- Holds the small worm gear motor that tilts a ball launcher's barrel.
- Datum: x from the middle plane, y rearward from the yaw axis, z from the top of the plastic deck it stands on.
- Motor: gearbox 46 × 32 × 24 mm. Its face must stand at x −19 with the shaft toward −x, on y 49, z 21. Bush 10 mm; M3 threads at y 41 and 74, z 12 and 30.
- Deck bosses: x −7, y 41, 84 and 102, for 2.9 mm screws with heads 2.4 mm high. Gearbox and stepper hang over them, the lowest side at z 5.
- A cover leaves 37 mm of height and y 34 to 109.
- Load: a crank pin 16 mm outside the mounting face pulls with up to 100 N, both ways.
- 3,000 a year, dry, indoors.

A motor face standing upright on a level deck asks for an angle. One bend in laser-cut steel gives it without a tool, and zinc plating is enough under a cover.

The foot lies beneath the gearbox, where there is only 5 mm. With 1.9 mm sheet and 2.4 mm heads, 0.7 mm remains; a 3 mm sheet would not fit. The foot's screws go in before the motor.

The upright plate runs from y 35 to 108 and up to z 35, so it backs the gearbox to within 2 mm of its edges and the foot reaches all three bosses. An 11 mm hole clears the bush, and four 3.4 mm holes take the motor's screws.

The pin's pull acts 28 mm from the foot's screws. At worst 100 × 28 = 2,800 N mm bends the foot there, where the section modulus is (73 − 3 × 3.4) × 1.9² / 6 = 38 mm³. That is 74 MPa, a third of the steel's yield, so the sheet needs no gussets.

The part in build123d (millimetres):

```python
"""Pitch bracket. x and y are the brief's; z runs from the floor, so the top of the deck lies at 858."""

import math
from build123d import *

RIB_DRAFT = 0.6
CLEAR_3 = 3.4
DECK_TOP = 858
CRANK_AT = (49, 879)
PITCH_MOTOR_X = -19
BRACKET_T, BRACKET_SCREWS = 1.9, [(-7, 41), (-7, 84), (-7, 102)]
PITCH_GEARBOX = (46, 32, 24, 14.5, (33, 18), 3, 10)


def polar(r, angle, centre=(0, 0)):
    return centre[0] + r * math.cos(math.radians(angle)), centre[1] + r * math.sin(math.radians(angle))


def grid(centre, pitch):
    return [(centre[0] + a * pitch[0] / 2, centre[1] + b * pitch[1] / 2) for a in (-1, 1) for b in (-1, 1)]


def gearbox_holes(box):
    return grid((box[3] - box[0] / 2, 0), box[4])


PITCH_MOTOR_SCREWS = [(CRANK_AT[0] - a, CRANK_AT[1] + b) for a, b in gearbox_holes(PITCH_GEARBOX)]


def belt(*circles):
    """The face inside a belt round circles (x, y, r), taken anticlockwise; a negative r bends it inward."""
    lines = []
    for (ax, ay, ar), (bx, by, br) in zip(circles, circles[1:] + circles[:1]):
        out = math.degrees(math.atan2(by - ay, bx - ax) - math.acos((ar - br) / math.hypot(bx - ax, by - ay)))
        lines.append((polar(ar, out, (ax, ay)), polar(br, out, (bx, by)), out))
    edges = []
    for (x, y, r), (_, start, before), (end, onward, after) in zip(circles, lines[-1:] + lines, lines):
        sweep = (after - before) % 360 - (360 if r < 0 else 0)
        if r:
            edges.append(Edge.make_three_point_arc(start, polar(r, before + sweep / 2, (x, y)), end))
        edges.append(Edge.make_line(end, onward))
    return Face(Wire(edges))


def rounded(corners, inset=0):
    """The face inside corners (x, y, radius), taken anticlockwise, with its sides moved in by inset."""
    circles = []
    for a, b, c in zip(corners[-1:] + corners, corners, corners[1:] + corners[:1]):
        u, v = (Vector(b[:2]) - Vector(a[:2])).normalized(), (Vector(c[:2]) - Vector(b[:2])).normalized()
        r = max(b[2] - inset, 1) if u.cross(v).Z > 0 else -max(b[2] + inset, 1)
        centre = Vector(b[:2]) + Vector(-u.Y - v.Y, u.X + v.X) * ((r + inset) / (1 + u.dot(v)))
        circles.append((centre.X, centre.Y, r))
    return belt(*circles)


def oblong(x0, x1, y0, y1, r=0, inset=0):
    corners = [(x0, y0, r), (x1, y0, r), (x1, y1, r), (x0, y1, r)]
    return rounded(corners, inset) if r else Face(Wire.make_polygon([c[:2] for c in corners]))


def peg(at, d, z0, z1, draft=RIB_DRAFT, edge=0):
    """A boss, or the pin that leaves a hole: d across at z0, narrowing toward z1, with a radius on its far edge."""
    plane, length = Plane((*at, z0), x_dir=(1, 0, 0), z_dir=(0, 0, z1 - z0)), abs(z1 - z0)
    solid = Solid.make_cone(d / 2, d / 2 - length * math.tan(math.radians(draft)), length, plane) if draft else Solid.make_cylinder(d / 2, length, plane)
    return solid.fillet(edge, solid.faces().sort_by(Axis.Z)[-1 if z1 > z0 else 0].edges()) if edge else solid


def rod(start, way, d, length):
    return Solid.make_cylinder(d / 2, length, Plane(start, z_dir=way))


def cut(*solids):
    add(list(solids), mode=Mode.SUBTRACT)


BRACKET_SPAN, BRACKET_FOOT, BRACKET_TOP = (35, 108), 1, CRANK_AT[1] + 14

back = PITCH_MOTOR_X - BRACKET_T
with BuildPart() as bracket:
    with BuildSketch(Plane.XZ.offset(-BRACKET_SPAN[1])):
        add(oblong(back, 60, DECK_TOP, 950, 2 * BRACKET_T))
        add(oblong(PITCH_MOTOR_X, 70, DECK_TOP + BRACKET_T, 960, BRACKET_T), mode=Mode.SUBTRACT)
        add(oblong(-30, BRACKET_FOOT, 850, BRACKET_TOP), mode=Mode.INTERSECT)
    extrude(amount=BRACKET_SPAN[1] - BRACKET_SPAN[0])
    cut(*[rod((-30, *p), (1, 0, 0), CLEAR_3, 15) for p in PITCH_MOTOR_SCREWS], rod((-30, *CRANK_AT), (1, 0, 0), 11, 15), *[peg(p, CLEAR_3, 850, 865, 0) for p in BRACKET_SCREWS])

result = bracket.part
```
